Behind a tilting cassette cradle hangs a flag that a light beam reads. Two pins push it 5°, and it must fall back by its own weight, both upright and with the cradle turned 88° so that its rear faces down. You design the body that swings and carries the blade.

Datum: the pivot axis, x from its middle, y forward, z up.

- Pivots: ears end at x ±133. Shoulder screws 5 mm thick and 8 long stand out from them, with heads 9 wide and 4 high. Bushes are 8 outside, with a 0.8 flange.
- Blade: steel, 224 long, 0.18 kg, centre of mass 4.9 above the axis; it stands at z -18 on M3 screws at x 0 and ±90, y -2.
- Stop: an M4 screw along y at x -140, z 9.
- Below, fixed horns reach up to z -38.

Vacuum; 150 a year.

The return force must come from mass below the axis, so the body is a heavy bar between two hangers, milled in one piece from aluminium and nickel plated. No joint can shift.

The bar is 21 wide and 15 high, from z -33 to -18, and narrows at the top to the hangers' 13. With the cradle turned out it makes about 0.06 N m about the axis, against 0.009 from the blade above. At z -33 it stays 4 clear of the horns, even when swung.

The hangers are 12 thick and begin at x ±134, which leaves the bush's flange 0.2 of play at the ear. Each has an 8 mm hole for the bush and, from outside, a 10 mm counterbore 5.2 deep that takes in the screw's head.

The left hanger has the M4 thread for the stop. Three M3 threads, 8 deep, in the bar's top hold the blade.

The part in OpenSCAD (millimetres):

```openscad
// Flag bail. Two hangers and the bar whose weight returns the flag; origin on its axis.

$fn = 96;

PITCH = 0.5;  // M3
FLAG_Y = -11;
FLAG_Z = 115;
FLAG_EAR_X = [124, 133];
BAIL_X = [134, 146];
HANGER_W = 13;
HANGER_TOP = 128;
BAIL_W = 21;
BAIL_Z = [82, 97];
BAIL_SHOULDER = 4;
BAIL_EDGE = 1.5;
FLAG_AXLE_L = 8;
FLAG_HEAD_D = 9;
FLAG_PLAY = 0.2;
BUSH_D = 8;
BLADE_SCREW_X = [-90, 0, 90];
BLADE_SCREW_Y = -13;
FLAG_STOP_X = -140;
FLAG_STOP_Z = 124;
SIDES = [-1, 1];  // left, right
eps = 0.01;

bottom = BAIL_Z[0] - FLAG_Z;
shoulder = BAIL_Z[1] - FLAG_Z;
top = HANGER_TOP - FLAG_Z;

// A hole down from the origin, open at the top.
module bore(d, depth) {
    translate([0, 0, -depth])
        cylinder(d = d, h = depth + eps);
}

module tap_blind(size, pitch, depth) {
    bore(size, depth);
    bore(size - pitch, depth + 3 * pitch);
}

module bar_section() {
    hull() {
        for (s = SIDES)
            translate([s * (BAIL_W / 2 - BAIL_EDGE), bottom + BAIL_EDGE])
                circle(r = BAIL_EDGE);
        polygon([
            [-BAIL_W / 2, shoulder - BAIL_SHOULDER],
            [BAIL_W / 2, shoulder - BAIL_SHOULDER],
            [HANGER_W / 2, shoulder],
            [-HANGER_W / 2, shoulder]
        ]);
    }
}

module hanger() {
    root = shoulder - BAIL_SHOULDER;
    translate([BAIL_X[0], -HANGER_W / 2, root])
        cube([BAIL_X[1] - BAIL_X[0], HANGER_W, top - root]);
}

module bail() {
    difference() {
        union() {
            rotate([90, 0, 90])
                linear_extrude(height = 2 * BAIL_X[1], center = true)
                    bar_section();
            hanger();
            mirror([1, 0, 0]) hanger();
        }

        // Bush and axle head
        for (s = SIDES)
            translate([s * BAIL_X[1], 0, 0])
                rotate([0, s * 90, 0]) {
                    bore(BUSH_D, BAIL_X[1] - BAIL_X[0] + eps);
                    bore(FLAG_HEAD_D + 1, BAIL_X[1] - FLAG_EAR_X[1] - FLAG_AXLE_L + FLAG_PLAY);
                }

        // Flag stop
        translate([FLAG_STOP_X, 0, FLAG_STOP_Z - FLAG_Z])
            rotate([90, 0, 0])
                cylinder(d = 4, h = BAIL_W, center = true);

        // Blade screws
        for (x = BLADE_SCREW_X)
            translate([x, BLADE_SCREW_Y - FLAG_Y, shoulder])
                tap_blind(3, PITCH, 8);
    }
}

bail();
```
